Background: this skin covers the outer half of a soft robot thumb and is what touches the object.

Requirements, with s measured along the thumb from the start of its outer air chamber:

- It is bonded over the neighbouring skin's spigot, radius 10.08 mm, from s −5 to −1. The neighbour's outside has radius 11.2 mm.
- Inside lies a knitted sleeve of radius 9 mm. It bends by 90° between s 5 and 36 about a strap on the palm side.
- A rounded metal plug fills the tip to s 49.9. The finished thumb ends at s 51.
- The strap is 4 mm wide, its top at radius 9.2 mm, or 9.44 mm at its sewn ends. Wires run beside it.
- Two touch sensors sit on the strap at s 20.5 and 34.5, each 3.5 mm across and 0.8 mm high. They should feel the grip first.
- Ten skins a year; room temperature.

The sensors should feel the object before the rest of the thumb does. So the skin has a small bump over each, rising to 11.8 mm from the axis, with 1.6 to 1.8 mm of silicone above the sensor's middle. Pockets inside take the sensors themselves.

The joint sets their height, as the skin is 11.2 mm in radius there. With bumps of only 11.2 mm, a flat object along the straight outer half would meet joint and bumps at once. At 11.8 mm they stand 0.6 mm above the joint, and the object meets them first.

A low welt along the palm side makes room for strap and wires. Elsewhere the wall thins from the joint to 1.1 mm near the tip, as the outside tapers from 11.2 to 10.06 mm radius. It ends in a half ball over the plug.

The bore is 8.96 mm in radius, slightly less than the sleeve, so the skin stays on without folds. A wider mouth, 4 mm long, takes the neighbour's spigot for bonding.

Silicone of 30 Shore 00 lets the back stretch as the thumb curls. The skin is cast round a loose core, and is soft enough to be drawn off it past the pockets.

The model, in CadQuery:

```python
"""Thumb tip skin."""

import math
import cadquery as cq

LONG_FINGER = 98
CUFF, FLANGE, PAD = 5, 3, 10  # clamped end of a chamber, its plug's collar, fingertip beyond the last cuff
FOLD_CREST_R = 8.5
KNIT_T = 0.5
SKIN_T = 1.1
STRAP_T = 0.2
STRAP_GAP = 0.04
STRAP_R = FOLD_CREST_R + KNIT_T + STRAP_T / 2
SKIN_GRIP = 0.04  # the skin is stretched over the knit
SKIN_R = FOLD_CREST_R + KNIT_T + SKIN_T - SKIN_GRIP
THUMB_MID_R = 11.2
WELT_AT, WELT_R, WELT_T, WELT_FROM, WELT_RAMP = 2.6, 7.1, 0.9, 0.5, 3  # the skin's room for strap and leads, along each chamber's palm side
BUMP_R, BUMP_TOP = 5, 11.8  # over each force sensor, and 0.6 above the joint
LAP_L = 4
PAD_D, PAD_T, PAD_AT = 3.5, 0.8, 6.5  # force sensors sit on the straps, 1 mm and more above the knit, and under the bumps take the grip first
LONG = (LONG_FINGER - 4 * CUFF - 2 * FLANGE - PAD) / 2


def both_ends(half, bend):
    """An outline (r, s) at a chamber's start, and its mirror image at the end."""
    return half + [(r, 2 * CUFF + bend - s) for r, s in half[::-1]]


def hose(profile):
    """A round solid through the radii (r, s)."""
    return (
        cq.Workplane("XZ")
        .polyline([(0, profile[0][1]), *profile, (0, profile[-1][1])])
        .close()
        .revolve(360, (0, 0, 0), (0, 1, 0))
    )


def domed(profile):
    """The same, ending in a half ball."""
    r, s = profile[-1]
    outline = cq.Workplane("XZ").moveTo(0, profile[0][1])
    for point in profile:
        outline = outline.lineTo(*point)
    return (
        outline
        .threePointArc((r * math.sqrt(0.5), s + r * math.sqrt(0.5)), (0, s + r))
        .close()
        .revolve(360, (0, 0, 0), (0, 1, 0))
    )


SKIN_BORE_R, SEAM = SKIN_R - SKIN_T, -FLANGE - LAP_L / 2  # where this skin meets its neighbour's outside, from the start of the tip chamber


def pad_seats(bend):
    """Where (r, s) the force sensors sit: in the middle of the tip chamber's strap, and on its far lap."""
    top = STRAP_R + STRAP_T / 2
    lap = (top + STRAP_T + STRAP_GAP, 2 * CUFF + bend - PAD_AT)
    return [(top, CUFF + bend / 2), lap]


def welted(outside, core, bend, seats):
    """A skin with its welt over strap and leads, and a pocket under a bump for each force sensor."""
    welt, room = (
        hose(both_ends([(r - WELT_RAMP / 2, WELT_FROM), (r, WELT_FROM + WELT_RAMP)], bend)).translate((-WELT_AT, 0, 0))
        for r in (WELT_R + WELT_T, WELT_R)
    )
    bumps = (
        cq.Workplane("XY")
        .pushPoints([(BUMP_R - BUMP_TOP, 0, s) for _, s in seats])
        .sphere(BUMP_R, combine=False)
    )
    core = core.union(room)
    for r, s in seats:
        core = core.union(cq.Workplane("YZ", origin=(0, 0, s)).circle(PAD_D / 2).extrude(-(r + PAD_T)))
    return outside.union(welt.union(bumps)), core


def tip_skin_form(bend, mid_r, prints=1):
    centre, step = 2 * CUFF + bend + PAD - SKIN_R, (mid_r + SKIN_BORE_R) / 2
    return welted(
        domed([(mid_r, SEAM), (SKIN_R, centre - CUFF), (SKIN_R, centre)]),
        domed([(step, SEAM - prints), (step, SEAM + LAP_L), (SKIN_BORE_R, SEAM + LAP_L), (SKIN_BORE_R, centre)]),
        bend,
        pad_seats(bend),
    )


outside, core = tip_skin_form(LONG, THUMB_MID_R)

result = outside.cut(core)
```
